Please design the right outer skin of a foamed freezer cabinet, 820 mm deep and 1,545 mm high. The door hangs on it. Measure from the lower front outer corner.

- Top and bottom panels turn 20 mm flanges against its inner face.
- The back sheet joins it 1 mm ahead of the cabinet's rear face. Its edge is 3 mm inside this skin's outer face.
- In front, a 9.5 mm warm tube heats the gasket's seat, centred 28 mm in. A plastic strip starts 33 mm in and needs 7 mm of backing. The cold liner starts at 114 mm; stay 70 mm clear of it.
- Hinges: three M6 screws each, 28 mm apart, 25 mm back, centred 125 and 1,435 mm up, into 6 mm plates behind. Each sees 160 N sideways.
- Door stops: one M6 stud at each hinge height, 78 mm back.
- Cable conduit: 12 mm, 120 mm back, 1,265 mm up.

3,000 a year.

At 3,000 a year a press die would not pay for a panel this size, so it is laser-cut and folded from 1 mm DC01 steel, then powder-coated. The foam bonds to the sheet and stiffens it. A 1.5 mm sheet would add 0.0005 × 1.36 × 7,850 = 5.3 kg.

The front flange is 40 mm wide. It covers the warm tube, whose far side is 33 mm in, and backs the plastic strip by 7 mm. It stops 74 mm short of the cold liner, so no steel bridges the two. The rear flange is 20 mm wide and laps the back sheet by 17 mm for welding.

A 1 mm skin would give an M6 screw only one turn of thread. The hinge and stop holes are therefore plain 7 mm clearance holes, and the plates behind take the thread and the door's pull. The conduit's hole is 12.4 mm, close enough to hold the tube while the foam rises. Cut edges are broken 0.2 mm for the hands that meet them.

The model, in FreeCAD:

```python
"""Right side.

The origin is the middle of the outer face; x runs back, y down and z into the cabinet.
Heights such as HINGE_Z count from the floor, which is DECK_TOP below the panel's lower edge.
"""

from math import degrees, sqrt

import FreeCAD as App
import Part
from FreeCAD import Vector

HEIGHT = 1980
DEPTH = 820
DECK_TOP = 435
SKIN = 1
LAP = 20
EDGE_BREAK = 0.2  # on the panels' cut edges that a hand meets
FLANGE = 40
CAB_H, MID = HEIGHT - DECK_TOP, (HEIGHT + DECK_TOP) / 2
GAP = 20
HINGE_Z = (560, 1870)
HINGE_SCREW = 35
SCREW_ROW = (-28, 0, 28)
BUFFER_X = 53
CONDUIT = (12, 1, 30)
CONDUIT_HOLE = CONDUIT[0] + 0.4

HINGE_Y = -GAP / 2 + HINGE_SCREW
BUFFERS = [(HINGE_Y + BUFFER_X, z) for z in HINGE_Z]
GROMMET_Y = 120
GROMMET_Z = 1700
HINGE_SCREWS = [(HINGE_Y, z + dz) for z in HINGE_Z for dz in SCREW_ROW]


def holes(spots, d, reach=7):
    """Holes in the panel for the fasteners at spots, given as depth and height in the cabinet."""
    return [Part.makeCylinder(d / 2, 2 * reach, Vector(y - DEPTH / 2, MID - z, -reach)) for y, z in spots]


def skin_line(inset):
    """One face of the folded sheet, seen at its near end, inset from the outside."""
    bend = 2 * SKIN
    side, flat = DEPTH / 2 - inset, DEPTH / 2 - bend
    s = (bend - inset) * sqrt(0.5)

    def point(x, z):
        return Vector(x, -CAB_H / 2, z)

    return [
        Part.makeLine(point(-side, FLANGE), point(-side, bend)),
        Part.Arc(point(-side, bend), point(-flat - s, bend - s), point(-flat, inset)).toShape(),
        Part.makeLine(point(-flat, inset), point(flat, inset)),
        Part.Arc(point(flat, inset), point(flat + s, bend - s), point(side, bend)).toShape(),
        Part.makeLine(point(side, bend), point(side, LAP)),
    ]


def corner(p, u, v):
    """The square that breaks an edge at p, with its corners along u and v."""
    u = Vector(u).normalize() * EDGE_BREAK
    v = Vector(v).normalize() * EDGE_BREAK
    return Part.Face(Part.makePolygon([p + u, p + v, p - u, p - v, p + u]))


def run_along(edge):
    """The corner run along a straight edge, or round a bend to just short of its flats."""
    if isinstance(edge.Curve, (Part.Line, Part.LineSegment)):
        start, end = [v.Point for v in edge.Vertexes]
        run = end - start
        across = Vector(run.z, run.x, run.y)  # square to any run along an axis
        return corner(start, across, run.cross(across)).extrude(run)
    centre, axis = edge.Curve.Center, edge.Curve.Axis
    sweep = edge.LastParameter - edge.FirstParameter
    start = edge.valueAt(edge.FirstParameter + 0.06 * sweep)
    return corner(start, start - centre, axis).revolve(centre, axis, degrees(0.88 * sweep))


def make_right_side():
    length = Vector(0, CAB_H, 0)
    outside, inside = skin_line(0), skin_line(SKIN)
    tips = [
        [Vector(x, -CAB_H / 2, z) for x in (side, side - SKIN if side > 0 else side + SKIN)]
        for side, z in ((-DEPTH / 2, FLANGE), (DEPTH / 2, LAP))
    ]
    flange_tip, lap_tip = [Part.makeLine(a, b) for a, b in tips]
    outline = Part.Wire(outside + [lap_tip] + inside[::-1] + [flange_tip])
    panel = Part.Face(outline).extrude(length)

    panel = panel.cut(
        holes(HINGE_SCREWS + BUFFERS, 7) + holes([(GROMMET_Y, GROMMET_Z)], CONDUIT_HOLE)
    )

    # break the cut edges on both faces, all but those of round holes
    ends = [run_along(edge) for edge in outside + inside]
    breaks = ends + [cutter.translated(length) for cutter in ends]
    breaks += [run_along(Part.makeLine(p, p + length)) for tip in tips for p in tip]
    return panel.cut(breaks)


result = make_right_side()
Part.show(result)
```
